A two-stage vacuum pump for water, ethanol and dilute acid vapour needs a straight gas passage from its first head to its second, carrying 60 L/min at anything from vacuum to 1 bar gauge, in rooms of 5 to 40 °C; 1,500 are needed a year. It joins two elbows whose mouths face each other on one axis, 168 mm apart: measured inward from each mouth, a socket for a 14 mm round end is 18 mm deep and leads to a 10 mm bore, and an O-ring of 1.5 mm cord fills a groove of 16.4 mm diameter in the first 2.3 mm. Just outside each mouth a nut closes a split grip ring on the same 14 mm diameter, and with the nuts off the passage must come out while both heads stay in place, though one elbow may be swung aside.

The ends are fixed at 14 mm; what remains is the length, the bore and a material that the condensate can't attack. FEP resists water, ethanol and dilute acid, and it comes as extruded tube, so the part is only sawn and chamfered.

The length is 168 + 2 × 8 = 184 mm, so each end sits 8 mm deep, well past its O-ring. Pushed to the bottom of one socket, the tube ends 184 − 18 = 166 mm from that mouth, 2 mm short of the other elbow, which can then swing aside. The outside stays plain from end to end, because a collar would stop this slide.

The 2 mm wall leaves a 10 mm bore, the same as the elbows' just behind their sockets, and backs the tube where the grip rings squeeze it.

In its groove the O-ring is about 16.4 − 2 × 1.5 = 13.4 mm inside, so a square 14 mm end would catch it. A 30° chamfer, 1.2 mm long, brings the tip down to 12.6 mm.

CAD program (build123d, mm):

```python
"""Link tube."""

from math import radians, tan
from build123d import *

CASE_OUT = 106
RING_LEAD = 1.2  # every O-ring is led in at 30 degrees
RING_LEAD_W = RING_LEAD * tan(radians(30))
PORT_AT = 14
PORT_Y = CASE_OUT + PORT_AT
ELBOW_ARM = 36
TUBE_D, TUBE_WALL = 14, 2
TUBE_IN = 8
TUBE_L = 2 * (PORT_Y - ELBOW_ARM + TUBE_IN)


def turned(*profile):
    """A solid of revolution about z from (radius, z) corners."""
    with BuildPart() as solid:
        with BuildSketch(Plane.XZ):
            Polygon(*profile, align=None)
        revolve(axis=Axis.Z)
    return solid.part


bore, r = TUBE_D / 2 - TUBE_WALL, TUBE_D / 2

result = turned((bore, 0), (r - RING_LEAD_W, 0), (r, RING_LEAD), (r, TUBE_L - RING_LEAD), (r - RING_LEAD_W, TUBE_L), (bore, TUBE_L))
```
